A humanoid robot's chest needs a removable front that hides the battery and holds a status display, 76 mm wide, 104 mm high and 7 mm thick, with its middle 190 mm above the waist joint. Measured from that joint (x forward, z up), two decks end at x = 76 mm and have M3 threads at y = ±53 mm, at z = 106 and 286; the battery, 86 mm wide, reaches forward to x = 108 and slides out this way for exchange. The cover has to fit between two side plates that lean outward, from y = ±63 mm at z = 34 to ±95 at z = 296, and the display's plug needs about 10 mm behind it. The robot falls now and then, and 50 are built a year.

Fifty curved shells a year don't pay for a mould. PA12 powder printing gives the double curve, the screw posts and the display's frame in one tough piece.

The shell is 2.5 mm thick and bulges to x = 130 mm. It follows the lean of the side plates and stays inside them: its half width grows from 46 mm at the bottom to 81 near the top.

The display is glued into a recess with 0.3 mm of play all round. It rests on a ledge 5 mm wide and 2.5 mm thick. The plug reaches through the ledge's opening to the display's back at x = 118.5, so it has 10.5 mm to the battery.

The recess is this deep because the display's front is flat and the shell is curved: along the display's top and bottom edges the shell reaches only about x = 127 in the middle and 126 at the corners. With recess and ledge 2.5 mm further forward, the glass would stand proud there by 1 mm in the middle and 2 mm at the corners, and strike first in a fall. Its front, at x = 125.5, lies about 0.5 mm under the shell at the corners and deeper everywhere else.

Four hollow posts reach back to the decks. Each screw sits at the bottom of its post on 2.5 mm of nylon, so short M3 screws do, and their heads are out of the way in a fall. With these four out and the display unplugged, the cover comes off and the battery's way is free.

The model, in build123d:

```python
"""Chest cover."""

import math
from bisect import bisect
from functools import cache
from itertools import accumulate
from build123d import *

CLEAR = {2: 2.4, 2.5: 2.9, 3: 3.4, 4: 4.5, 5: 5.5, 6: 6.6}
COVER_WALL = 2.5
TORSO_LEAN = 7
TORSO_FOOT = (62, 24)
SHELF_UP = 83
TOP_X = (-60, 76)
TOP_UP = 264
CHEST_COVER = ((34, 10, 78, 46, 3), (70, 16, 106, 58, 3.5), (110, 20, 124, 68, 4), (200, 20, 130, 79, 4), (260, 20, 124, 81, 4), (284, 24, 116, 80, 4), (296, 40, 96, 70, 4))
DISPLAY, DISPLAY_Z = (7, 76, 104), 190
VIEWS = {"x": Plane.YZ, "y": Plane.XZ, "z": Plane.XY}  # sketches are in (y, z), (x, z) and (x, y)
WAYS = {"x": Vector(1, 0, 0), "y": Vector(0, 1, 0), "z": Vector(0, 0, 1)}


def polar(radius, angle, centre=(0, 0)):
    return centre[0] + radius * math.cos(math.radians(angle)), centre[1] + radius * math.sin(math.radians(angle))


def outline(*corners):
    """A polygon of (u, v) or (u, v, corner radius). Radii that don't fit on a side shrink until they do."""
    spots = [Vector(*c[:2]) for c in corners]
    count = len(spots)
    ways = [(spots[(k + 1) % count] - spots[k]) for k in range(count)]
    turns = [math.radians(ways[k - 1].get_angle(ways[k])) for k in range(count)]
    wanted = [(c[2] if len(c) > 2 else 0) * math.tan(t / 2) for c, t in zip(corners, turns)]
    room = [min(1, ways[k].length / max(wanted[k] + wanted[(k + 1) % count], 1e-9)) for k in range(count)]
    legs = [wanted[k] * min(room[k - 1], room[k]) for k in range(count)]
    edges = []
    for k in range(count):
        before, after = ways[k - 1].normalized(), ways[k].normalized()
        start, end = spots[k] + after * legs[k], spots[(k + 1) % count] - after * legs[(k + 1) % count]
        if legs[k] > 1e-4:
            edges.append(Edge.make_tangent_arc(spots[k] - before * legs[k], before, start))
        if (end - start).length > 1e-4:
            edges.append(Edge.make_line(start, end))
    return Face(Wire(edges))


def box(u0, u1, v0, v1, radius=0):
    return outline((u0, v0, radius), (u1, v0, radius), (u1, v1, radius), (u0, v1, radius))


def prism(view, face, start, end):
    plane, way = (VIEWS[view], WAYS[view]) if isinstance(view, str) else (view, view.z_dir)
    return Solid.extrude(Pos(way * start) * (plane * face), way * (end - start))


def pad(view, face, start, end, mode=Mode.ADD):
    """Extrudes a sketch between two depths along "x", "y", "z" or a plane's normal."""
    plane, way = (VIEWS[view], WAYS[view]) if isinstance(view, str) else (view, view.z_dir)
    faces = face if isinstance(face, list) else [face]
    extrude([Pos(way * min(start, end)) * (plane * f) for f in faces], abs(end - start), dir=way, mode=mode)


def pocket(view, face, start, end):
    pad(view, face, start, end, Mode.SUBTRACT)


def trim(view, face):
    """Keeps what lies inside the sketch, seen along the view."""
    pad(view, face, -700, 700, Mode.INTERSECT)


def section(z, x0, x1, half, fullness):
    """A closed curve at height z, x0 to x1 long and half wide to each side; fullness 2 is an ellipse, 6 nearly square."""
    power = lambda v: math.copysign(abs(v) ** (2 / fullness), v)
    fine = [Vector((x0 + x1) / 2 - (x1 - x0) / 2 * power(math.cos(k * math.pi / 400)), half * power(round(math.sin(k * math.pi / 400), 12)), z) for k in range(801)]
    run = [0, *accumulate((b - a).length for a, b in zip(fine, fine[1:]))]
    spots = [(bisect(run, s := run[-1] * k / 28) - 1, s) for k in range(28)]
    points = [fine[i] + (fine[i + 1] - fine[i]) * ((s - run[i]) / (run[i + 1] - run[i])) for i, s in spots]
    return Wire([Edge.make_spline(points, periodic=True, parameters=list(range(29)))])


@cache
def skin(rows, wall=0.0, closed=True):
    """A smooth solid through rows (z, x from, x to, half width, fullness). With wall: the room inside it."""
    if wall:
        near = [(rows[max(k - 1, 0)], rows[min(k + 1, len(rows) - 1)]) for k in range(len(rows))]
        inset = [[wall * min(math.hypot(1, (b[i] - a[i]) / (b[0] - a[0])), 2.6) for i in (1, 2, 3)] for a, b in near]
        lift = [wall if closed else -1, *[0] * (len(rows) - 2), -wall if closed else 1]
        rows = [(r[0] + up, r[1] + d[0], r[2] - d[1], r[3] - d[2], r[4]) for r, d, up in zip(rows, inset, lift)]
    steps = [math.hypot(b[0] - a[0], max(abs(v - u) for u, v in zip(a[1:4], b[1:4]))) for a, b in zip(rows, rows[1:])]
    rates = [[(v - u) / h for u, v in zip(a, b)] for a, b, h in zip(rows, rows[1:], steps)]
    slopes = [rates[0], *([2 * p * q / (p + q) if p * q > 0 else 0 for p, q in zip(a, b)] for a, b in zip(rates, rates[1:])), rates[-1]]
    sections, count = [], 18
    for i in range(count):  # even steps, so that the loft doesn't bulge
        s, k = i * sum(steps) / (count - 1), 0
        while k < len(steps) - 1 and s > steps[k]:
            s, k = s - steps[k], k + 1
        t, h = s / steps[k], steps[k]
        sections.append(section(*((1 + 2 * t) * (1 - t) ** 2 * a + t * (1 - t) ** 2 * h * p + t * t * (3 - 2 * t) * b + t * t * (t - 1) * h * q
                                  for a, b, p, q in zip(rows[k], rows[k + 1], slopes[k], slopes[k + 1]))))
    return Solid.make_loft(sections)


SIDE = Plane((0, *TORSO_FOOT), x_dir=(1, 0, 0), z_dir=(0, *polar(-1, -TORSO_LEAN)))  # left plate's inner face; its normal points inward
SHELF_Z, TOP_Z = (round(SIDE.from_local_coords((0, up, 0)).Z) for up in (SHELF_UP, TOP_UP))  # middles of the two decks
CHEST_SCREWS = [(side * 53, z) for side in (1, -1) for z in (SHELF_Z, TOP_Z)]


def screw_towers(view, places, rows, wall):
    """Hollow posts (u, v, face, way) from the face that a shell is screwed to, out to the shell; each screw lies at the bottom of its post."""
    posts, bores = [], []
    for u, v, face, way in places:
        start = VIEWS[view].from_local_coords((u, v, 0)) + WAYS[view] * face
        base = Plane(start, z_dir=WAYS[view] * way)
        rim = [skin(rows, wall / 2).find_intersection_points(Axis(base.from_local_coords((*polar(5, a), 0)), base.z_dir)) for a in (0, 120, 240)]
        a, b, c = (max((hit[0] for hit in hits), key=base.z_dir.dot) for hits in rim)
        posts.append(Solid.make_cylinder(5.25, 90, base).split(Plane(a, z_dir=(b - a).cross(c - a)), Keep.BOTTOM))
        bores.append(Solid.make_cylinder(CLEAR[3] / 2, 9, base).fuse(Solid.make_cylinder(3.4, 90, base.offset(COVER_WALL))))
    add(posts, clean=False)
    add(bores, mode=Mode.SUBTRACT, clean=False)


DISPLAY_X = 118.5  # the display's back; its flat front lies just under the shell at the corners

thick, wide, high = DISPLAY
with BuildPart() as part:
    add(skin(CHEST_COVER))
    add(skin(CHEST_COVER, COVER_WALL), mode=Mode.SUBTRACT)
    trim("y", outline((52, 20), (200, 20), (200, 320), (TOP_X[1], 320), (TOP_X[1], 90)))
    screw_towers("x", [(*p, TOP_X[1], 1) for p in CHEST_SCREWS], CHEST_COVER, COVER_WALL)
    frame = lambda more: box(-wide / 2 - more, wide / 2 + more, DISPLAY_Z - high / 2 - more, DISPLAY_Z + high / 2 + more, 3)
    add(prism("x", frame(3), DISPLAY_X - 2.5, 150) & skin(CHEST_COVER, COVER_WALL / 2))
    pocket("x", frame(0.3), DISPLAY_X, 150)
    pocket("x", frame(-5), DISPLAY_X - 3, 150)

result = part.part
```
